When the edge of a plane's blade isn't parallel to the sole, the user swings this lever with a thumb. Its short end then moves the blade's top sideways.

Distances are from the pivot, along the bed and square to the lever's underside:
- Pivot: a rivet shoulder 5 mm in diameter.
- A disc that works in the blade's slot is riveted on 9.5 mm ahead of the pivot, by a 4 mm shank.
- The lever lies in a recess 15 mm wide, which ends 11.5 mm behind the pivot. It swings 13.4° each way.
- The blade's underside is 3.9 mm above, and reaches 39 mm behind the pivot.
- The top of the rear handle slopes from 42 mm behind and 15 mm below to 71 mm behind and 29 mm below.
- Thumb force: up to 50 N sideways, about 60 mm behind the pivot.
- 20,000 a year, for damp workshops.

A flat lever fits the low space under the blade, so I stamp and bend it from 2 mm C45 strip, harden it to 35 HRC and blacken it.

It is 12 mm wide round the 5.2 mm pivot hole. Behind that it narrows from 9.5 to 5.5 mm, so that it clears the recess's sides at full swing. The highest stress, just behind the pivot, is about 90 MPa under 50 N.

The lever stays flat for 29 mm and then bends 20° away from the blade, which makes room for the thumb. It ends 71 mm from the pivot, measured along the strip. There the strip spreads into a tab 17 mm long and 15.5 mm wide, with both sides folded down as ears. The thumb pushes on a broad face and not on a 2 mm edge, and the ears stay above the handle. Their inside bend radius is 3 mm, to suit this strip.

CAD program (FreeCAD, mm):

```python
"""Lateral lever."""

import math

import FreeCAD as App
import Part
from FreeCAD import Vector

LEVER_T = 2
LEVER_ARM = 9.5
LEVER_L = 71
LEVER_SET_AT, LEVER_SET, LEVER_SET_R, LEVER_NECK, LEVER_EYE, LEVER_END = 29, 20, 3, 5.5, 12, 9.5
EAR_L, EAR_H, EAR_R = 17, 8.5, 3  # the least bend radius of the hardening strip
DISC_SHANK = 4
RIVET_SHOULDER = 5
PLAY = 0.2


def both_sides(half):
    """An outline from its half above the x axis."""
    return [(x, -y) for x, y in half] + half[::-1]


LEVER_TAIL = LEVER_L - LEVER_SET_AT
SET_SIN, SET_COS = math.sin(math.radians(LEVER_SET)), math.cos(math.radians(LEVER_SET))
LEVER_TIP = Vector(LEVER_SET_AT + LEVER_TAIL * SET_COS, 0, LEVER_T / 2 - LEVER_TAIL * SET_SIN)


def lever_outline(length=LEVER_L):
    half = [
        (-LEVER_ARM, LEVER_END / 2),
        (0, LEVER_EYE / 2),
        (6, LEVER_END / 2),
        (LEVER_L - EAR_L - 4, LEVER_NECK / 2),
        (length, LEVER_NECK / 2),
    ]
    points = [Vector(x, y, -20) for x, y in both_sides(half)]
    arm_end = Vector(-LEVER_ARM, 0, -20)
    body = Part.Face(Part.makePolygon(points + points[:1])).extrude(Vector(0, 0, 40))
    body = body.fuse(Part.makeCylinder(LEVER_END / 2, 40, arm_end))
    body = body.cut(Part.makeCylinder((DISC_SHANK + PLAY) / 2, 40, arm_end))
    return body.cut(Part.makeCylinder((RIVET_SHOULDER + PLAY) / 2, 40, Vector(0, 0, -20)))


def ear_outline():
    """One ear of the thumb tab, back from the lever's tip and down from its middle plane."""
    root = -EAR_R - LEVER_T / 2 - 0.5
    front, back = Vector(0, -10, root), Vector(-EAR_L, -10, root)
    curve = Part.BSplineCurve()
    curve.interpolate(
        Points=[front, Vector(-6, -10, 0.5 - EAR_H), back],
        InitialTangent=Vector(0, 0, -1),
        FinalTangent=Vector(-1, 0, 0.6),
    )
    lines = Part.makePolygon([back, Vector(-EAR_L, -10, EAR_R), Vector(0, -10, EAR_R), front])
    return Part.Face(Part.Wire([curve.toShape()] + lines.Edges)).extrude(Vector(0, 20, 0))


def rounded_block(width, top, radius):
    """A block as long as the ears, rounded along its two upper edges."""
    block = Part.makeBox(EAR_L, width, EAR_H + top, Vector(-EAR_L, -width / 2, -EAR_H))
    upper = [
        e for e in block.Edges
        if e.BoundBox.ZMin > top - 0.001 and e.BoundBox.YLength < 0.001
    ]
    return block.makeFillet(radius, upper)


def edges_at(shape, point):
    """The edges that have their middle at a point."""
    return [e for e in shape.Edges if e.CenterOfMass.distanceToPoint(point) < 0.001]


side = LEVER_NECK / 2 + EAR_R + LEVER_T / 2
tab = (
    rounded_block(2 * side + LEVER_T, LEVER_T / 2, EAR_R + LEVER_T)
    .cut(rounded_block(2 * side - LEVER_T, -LEVER_T / 2, EAR_R))
    .common(ear_outline())
)

# the strip, set down at the bend
mitre = LEVER_T / 2 * math.tan(math.radians(LEVER_SET / 2))
dx, dz = LEVER_T / 2 * SET_SIN, LEVER_T / 2 * SET_COS
profile = Part.makePolygon([
    Vector(-15, -10, 0),
    Vector(LEVER_SET_AT - mitre, -10, 0),
    Vector(LEVER_TIP.x - dx, -10, LEVER_TIP.z - dz),
    Vector(LEVER_TIP.x + dx, -10, LEVER_TIP.z + dz),
    Vector(LEVER_SET_AT + mitre, -10, LEVER_T),
    Vector(-15, -10, LEVER_T),
    Vector(-15, -10, 0),
])
strip = Part.Face(profile).extrude(Vector(0, 20, 0))
strip = strip.makeFillet(
    LEVER_SET_R + LEVER_T, edges_at(strip, Vector(LEVER_SET_AT + mitre, 0, LEVER_T))
)
strip = strip.makeFillet(LEVER_SET_R, edges_at(strip, Vector(LEVER_SET_AT - mitre, 0, 0)))

tab.rotate(Vector(0, 0, 0), Vector(0, 1, 0), LEVER_SET)
tab.translate(LEVER_TIP)
lever = strip.common(lever_outline()).fuse(tab).removeSplitter()

result = lever
Part.show(result)
```
